At the heart of a two-rod antenna, one insulating piece (30,000 a year) stands on a seat 27 mm below the pivot axis, held by two 3.5 mm tapping screws that enter 9 mm from below, 14 mm either side of centre. Along the axis from its middle plane, each side carries a contact tag at 4.5 mm (18 mm across, bore 10.6, a 3.4 mm hole 12.5 mm below the axis), a turning 50 mm hub from 5.5 to 18 mm (bore 10.6 narrowing to 10.3), a thrust washer to 20 mm (bore 10.2, a 4.2 mm hole 28 mm out) and a 10.2 mm cup to 22.5 mm, all squeezed with 140 N by a central M6 screw. It must hold each tag and washer against 0.32 N m, stop each hub's 5.6 mm screw head (16.5 mm out, 2.1 to 4.5 mm from the middle plane) at level, and secure two 2.5 mm lead cores against pulling.

The piece must insulate, stay stiff and combine many features, so it is injection moulded in 30 % glass-filled nylon. A 3 mm web carries everything.

The two tag faces are 9 mm apart and cored out to 13.5 mm round the journals, which avoids a thick lump; 140 N on the remaining ring is 1.3 MPa. The journals are 10 mm at their ends, 21.5 mm from the middle, with 0.6° of draft.

A 4 mm peg on each side passes outside the hub and holds the washer. It takes 0.32/0.028 = 11 N, or at most about 24 MPa at its root. A short 3.2 mm peg holds each tag.

Saddles on both sides catch the screw heads at level. Each lead core is woven through two 2.7 mm holes in the web, so its bends take the pull. Posts 11.5 mm high give the foot screws their 10 mm deep pilot holes, formed by a side core.

The part in CadQuery (millimetres):

```python
"""Spacer. Screwed to the base, it carries a hub on each journal and holds all four friction faces still; saddles stop a root screw's head when its rod lies level."""

from math import cos, radians, sin, tan
import cadquery as cq

PIVOT_H = 47
SEAT_H = 20
HUB_T = 11.5
BOSS_H = 1
DRAFT, SEAT_DRAFT = 1, 0.6
JOURNAL_D = 10
JOURNAL_NOSE = 0.5
PIVOT_PLAY = 0.3
FACE_D, FACE_CORE = 18, 13.5  # friction faces; the spacer's are cored out round its journals
WASHER_T = 2
CONTACT_T = 0.5
KEY_D = 4
KEY_AT = 28
KEY_ANGLE = 143
PEG_D = 3.2
PEG_H = 0.8
PEG_AT = 12.5
ROOT_AT = 16.5  # root screws, from the pivot
ROOT_HEAD_D = 5.6
SPACER_D, SPACER_T, WEB_T, STOP_T, STOP_DROP, STOP_H = 40, 9, 3, 8.5, 2, 4
FOOT_DROP, FOOT_T, POST_H, POST_R, ROOT_R = PIVOT_H - SEAT_H, 3, 11.5, 2, 0.6
FOOT_SCREWS = [(-14, 0), (14, 0)]
FOOT_PILOT = 2.8
PILOT_L = 10
WEAVE_X, WEAVE_Y, WEAVE_HOLE = (10, 16), {1: -8.5, -1: -12.5}, 2.7  # each core of the lead is woven through two holes, and its bends take the pull
HUB_IN = SPACER_T / 2 + 2 * CONTACT_T
WASHER_AT = HUB_IN + HUB_T + BOSS_H
SLEEVE_AT = WASHER_AT + WASHER_T
JOURNAL_OUT = 1.5
JOURNAL_END = SLEEVE_AT + JOURNAL_OUT
SCREW_HOLE = 6.3


def foot_pilots():
    tip = FOOT_PILOT / 2 - PILOT_L * tan(radians(SEAT_DRAFT))
    return cq.Workplane("XY").newObject(
        [
            cq.Solid.makeCone(FOOT_PILOT / 2, tip, PILOT_L, cq.Vector(x, -FOOT_DROP, z), cq.Vector(0, 1, 0))
            for x, z in FOOT_SCREWS
        ]
    )


def drafted_pin(place, d, top, nose=0):
    slope = tan(radians(SEAT_DRAFT))
    profile = [(0, 0), (d / 2 + top * slope, 0)]
    if nose:
        profile.append((d / 2 + nose * slope, top - nose))
    profile += [(d / 2 - nose, top), (0, top)]
    return (
        cq.Workplane("XZ")
        .polyline(profile)
        .close()
        .revolve(360, (0, 0, 0), (0, 1, 0))
        .translate((place[0], place[1], 0))
    )


key = (-KEY_AT * sin(radians(KEY_ANGLE)), KEY_AT * cos(radians(KEY_ANGLE)))
flare = STOP_T / 2 * tan(radians(DRAFT))  # what the draft adds to each side at mid-plane

web = (
    cq.Workplane("XY")
    .moveTo(-SPACER_D / 2, 0)
    .threePointArc((0, SPACER_D / 2), (SPACER_D / 2, 0))
    .lineTo(SPACER_D / 2, -FOOT_DROP)
    .lineTo(-SPACER_D / 2, -FOOT_DROP)
    .close()
    .extrude(WEB_T / 2)
)

saddle_r = ROOT_HEAD_D / 2 + PIVOT_PLAY
saddles = cq.Workplane("XY").newObject(
    [
        cq.Solid.makeCone(saddle_r - flare, saddle_r, STOP_T / 2, cq.Vector(x, PIVOT_PLAY, 0))
        for x in (ROOT_AT, -ROOT_AT)
    ]
)
stop = (
    cq.Workplane("XY")
    .moveTo(0, -STOP_DROP - STOP_H / 2)
    .rect(SPACER_D - 1 + 2 * flare, STOP_H + 2 * flare)
    .extrude(STOP_T / 2, taper=DRAFT)
    .cut(saddles)
)

post_outline = (
    cq.Sketch()
    .rect(STOP_T + 2 * flare, 2 * POST_H + 2 * flare)
    .vertices()
    .fillet(POST_R + flare)
)
foot = (
    cq.Workplane("XY", origin=(0, -FOOT_DROP, 0))
    .rect(SPACER_D - 1 + 2 * flare, 2 * FOOT_T + 2 * flare)
    .extrude(STOP_T / 2, taper=DRAFT)
)
for x, y in FOOT_SCREWS:
    foot = foot.union(
        cq.Workplane("XY", origin=(x, y - FOOT_DROP, 0))
        .placeSketch(post_outline)
        .extrude(STOP_T / 2, taper=DRAFT)
    )
below_foot = cq.Workplane("XY").box(2 * SPACER_D, PIVOT_H, 2 * STOP_T).translate((0, -FOOT_DROP - PIVOT_H / 2, 0))
foot = foot.cut(below_foot)

spacer = (
    web.union(stop)
    .union(foot)
    .union(cq.Workplane("XY").circle(FACE_D / 2).extrude(SPACER_T / 2))
    .cut(cq.Workplane("XY").workplane(offset=WEB_T / 2).circle(FACE_CORE / 2).extrude(SPACER_T))
    .union(drafted_pin((0, -PEG_AT), PEG_D, SPACER_T / 2 + PEG_H))
    .union(drafted_pin((0, 0), JOURNAL_D, JOURNAL_END, JOURNAL_NOSE))
    .union(drafted_pin(key, KEY_D, JOURNAL_END, JOURNAL_NOSE))
)
spacer = (
    spacer.edges("%CIRCLE")
    .filter(lambda e: e.IsClosed() and abs(e.Center().z - WEB_T / 2) < 0.01)
    .fillet(ROOT_R)
)
screw_hole = cq.Solid.makeCone(
    SCREW_HOLE / 2, SCREW_HOLE / 2 + JOURNAL_END * tan(radians(SEAT_DRAFT)), JOURNAL_END
)
spacer = spacer.cut(cq.Workplane(obj=screw_hole)).mirror("XY", union=True)

weave_holes = (
    cq.Workplane("XY")
    .pushPoints([(x, y) for x in WEAVE_X for y in WEAVE_Y.values()])
    .circle(WEAVE_HOLE / 2)
    .extrude(WEB_T, both=True)
)
result = spacer.cut(weave_holes).cut(foot_pilots())
```
